All cooling air for a portable generator, about 0.06 m³/s, enters through this grille low on its front. It must keep out fingers and, as far as it can, sprayed rain.

Measure x from the middle, heights from the ground and depths behind the grille's face. The side frames leave an opening to x = ±175.8 from 31 to 142 high, narrowing to ±146.8 at 159.8 and ±144.3 at 165.8. They carry M5 clip nuts at x = ±159.5, height 52, depth 9. The bezel above has its lower edge at 165.8 and a rim 6 deep; no screw can go there. Inverter fins begin at depth 33.

A brake lever, 10 mm thick, crosses the lower edge at height 44. It moves between x = -110 and -131, and drops when set. Outdoor use; 20,000 a year.

Air has to pass and rain has to run back out, so I use five louvres at 15 mm pitch whose upper faces slope down to the front. They are tied by seven upright ribs. The gaps narrow to under 7 mm at the back, too small for a finger. The free area there is about 8,500 mm², so air passes at roughly 7 m/s.

Between louvres, lines falling more steeply than about 33° are stopped. Above the top one, up to about 50° passes, so this needs a spray test.

Two sunk screws hold the bottom. At the top, a tongue 220 mm wide slips behind the bezel's rim with 0.3 mm to spare, so no screw is needed there. A notch 38 mm wide, open below, is wide enough for the lever's 31 mm sweep. Its roof, at height 51, is 2 mm over the resting lever, whose top is at 44 + 5 = 49. The grille can shift 0.4 mm on its screws, which still leaves 1.6 mm; a roof at 49 would leave at most 0.3 mm before any shift, and the two could rub. The recess beside the notch in the face ends level with the roof: 2 mm higher, it would leave a fin only 0.5 mm wide below the recess round the mouth.

The part is injection moulded in PP. Louvres and ribs are hollow behind, which keeps their walls thin, and all faces draw from front or back without slides.

The part in FreeCAD (millimetres):

```python
"""Intake grille."""

import FreeCAD as App
import Part
from FreeCAD import Vector
from math import radians, sin, tan

WALL = 3
GAP = 0.3
SEAM_X = 144
SKIRT_X = 186
SILL_Z = 31
BEZEL_Z = 165.5
SHOULDER = [(SEAM_X, BEZEL_Z), (SEAM_X + 2.5, 159.5), (175.5, 142), (175.5, SILL_Z)]
GRILLE_SCREW = (159.5, 52)
END_SCREWS = [(s * GRILLE_SCREW[0], GRILLE_SCREW[1]) for s in (-1, 1)]
WELL_D = 12.5
WELL_DEPTH = 6
BEZEL_DEPTH, GRILLE_DEPTH, FUNNEL_DEPTH = 6, 9, 16
LOUVRE_Z, RIB_X = [70 + 15 * i for i in range(5)], [43.5 * i for i in range(-3, 4)]
NOTCH, NOTCH_RIM = (-141.5, -103.5, 51), 2


def both(half):
    """An outline from its right half, which runs upward."""
    return half + [(-x, y) for x, y in reversed(half)]


def outline(points, r, grow=0, z=0, inner_r=0):
    """A polygon with round corners, grown outward all round.

    The points run counterclockwise; r rounds the outer corners, inner_r the inner ones.
    """
    corners = []
    for i, (x, y) in enumerate(points):
        p = Vector(x, y, z)
        a = (Vector(*points[i - 1], z) - p).normalize()
        b = (Vector(*points[(i + 1) % len(points)], z) - p).normalize()
        half = a.getAngle(b) / 2
        bisector = (a + b).normalize()
        convex = b.cross(a).z > 0
        p = p + bisector * ((-grow if convex else grow) / sin(half))
        radius = r if convex else inner_r
        if radius:
            t = radius / tan(half)
            middle = p + bisector * (radius / sin(half) - radius)
            corners.append([p + a * t, middle, p + b * t])
        else:
            corners.append([p])
    edges = []
    for i, corner in enumerate(corners):
        edges.append(Part.LineSegment(corners[i - 1][-1], corner[0]).toShape())
        if len(corner) == 3:
            edges.append(Part.Arc(*corner).toShape())
    return Part.Wire(edges)


def rectangle(x, y, width, height):
    """The corners of a rectangle centred on x, y."""
    w, h = width / 2, height / 2
    return [(x - w, y - h), (x + w, y - h), (x + w, y + h), (x - w, y + h)]


def block(points, z, length, draft):
    """A sharp-edged block running forward from z; it narrows by the draft."""
    inset = length * tan(radians(draft))
    return Part.makeLoft(
        [outline(points, 0, 0, z), outline(points, 0, -inset, z + length)], True
    )


def beam(profile):
    """A (y, z) profile run across the full width."""
    points = [Vector(-SKIRT_X, y, z) for y, z in profile]
    return Part.Face(Part.makePolygon(points + points[:1])).extrude(Vector(2 * SKIRT_X, 0, 0))


def peg(z, d, length, draft):
    """A round boss or hole running backward (toward -z) from z; it narrows by the draft."""
    return Part.makeCone(
        d / 2,
        d / 2 - length * tan(radians(draft)),
        length,
        Vector(0, 0, z),
        Vector(0, 0, -1),
    )


def funnel(mouth, floor, depth, grow=0, top=0):
    return Part.makeLoft(
        [outline(mouth, 10 + grow, grow, top), outline(floor, 6 + grow, grow, -depth)], True
    )


GRILLE_EDGE = [(-NOTCH[0], SILL_Z + 4), *SHOULDER[::-1]]

mouth = both([(131, 55.5), (161, 67), (165, 137.5), (132, 154.5)])
floor = both([(128, 62), (145, 70), (146, 133), (128, 142)])
notch = [(NOTCH[0], NOTCH[2]), (NOTCH[1], NOTCH[2]), (NOTCH[1], SILL_Z + 4)]
louvres, ribs = [(0, z) for z in LOUVRE_Z], [(x, LOUVRE_Z[2]) for x in RIB_X]

crest = beam([(50, -4), (50, -20), (150, -20), (150, -12), (128, -1), (76, -1)])
crest = crest.makeFillet(
    10, [e for e in crest.Edges if e.CenterOfMass.z > -1.01 and e.Length > SKIRT_X]
)
louvre = beam([(-2.6, -5), (-3.2, -FUNNEL_DEPTH), (5.2, -FUNNEL_DEPTH), (0, -5)])
bars = [block(rectangle(x, z, 8.4, 120), -FUNNEL_DEPTH, FUNNEL_DEPTH, 5) for x, z in ribs]
bars += [louvre.translated(Vector(x, z, 0)) for x, z in louvres]
bars = bars[0].multiFuse(bars[1:])
bars = bars.common(crest).common(funnel(mouth, floor, FUNNEL_DEPTH, 1))

# an end cover: x across, y up, its face at z = 0 and its rim behind
edge = both(GRILLE_EDGE) + notch
inset = GRILLE_DEPTH * tan(radians(2))
body = Part.makeLoft(
    [
        outline(edge, 1, 0, -GRILLE_DEPTH, 1),
        outline(edge, 1 - inset, -inset, 0, 1 + inset),
    ],
    True,
)
body = body.makeFillet(0.8, [e for e in body.Edges if e.CenterOfMass.z > -0.01])

# the inner corners start all but sharp at the rim and widen with the draft
inset = (GRILLE_DEPTH - WALL) * tan(radians(2))
inside = Part.makeLoft(
    [
        outline(edge, 0, -(WALL - 0.5), -GRILLE_DEPTH, 0.01),
        outline(edge, 0, -(WALL - 0.5) - inset, -WALL, 0.01 + inset),
    ],
    True,
)
body = body.cut(inside).fuse(funnel(mouth, floor, FUNNEL_DEPTH, WALL + 0.5, -1))

# screw wells
boss = peg(-1, WELL_D + 4.5, WELL_DEPTH + WALL - 1, 2)
well = peg(0, WELL_D, WELL_DEPTH, 2)
for x, z in END_SCREWS:
    body = body.fuse(boss.translated(Vector(x, z, 0))).cut(well.translated(Vector(x, z, 0)))
for x, z in END_SCREWS:
    body = body.cut(
        Part.makeCylinder(5.8 / 2, WELL_DEPTH + WALL, Vector(x, z, 0), Vector(0, 0, -1))
    )

tongue = Part.makeBox(
    220, 8, GRILLE_DEPTH - BEZEL_DEPTH - GAP, Vector(-110, BEZEL_Z - 2, -GRILLE_DEPTH)
)
mouth_rim = Part.Face(outline(mouth, 12, 2)).extrude(Vector(0, 0, -1))
notch_rim = rectangle(
    (NOTCH[0] + NOTCH[1]) / 2,
    (SILL_Z + NOTCH[2]) / 2,
    NOTCH[1] - NOTCH[0] + 2 * NOTCH_RIM,
    NOTCH[2] - SILL_Z,  # no higher than the roof
)
notch_rim = Part.Face(outline(notch_rim, 1 + NOTCH_RIM)).extrude(Vector(0, 0, -1.5))
body = (
    body.fuse(tongue)
    .cut(funnel(mouth, floor, FUNNEL_DEPTH))
    .cut(mouth_rim)
    .cut(notch_rim)
    .fuse(bars)
)

# louvres and ribs are hollow behind
louvre_hollows = [
    block(rectangle(x, z + 0.4, 2 * RIB_X[-1] + 18, 3.6), -FUNNEL_DEPTH, 6, 10)
    for x, z in louvres
]
rib_hollows = [block(rectangle(x, z + 1.5, 4, 86), -FUNNEL_DEPTH, 12.5, 4) for x, z in ribs]
hollows = louvre_hollows[0].multiFuse(louvre_hollows[1:] + rib_hollows)
hollows = hollows.common(crest.translated(Vector(0, 0, -WALL)))

result = body.cut(hollows).removeSplitter()
Part.show(result)
```
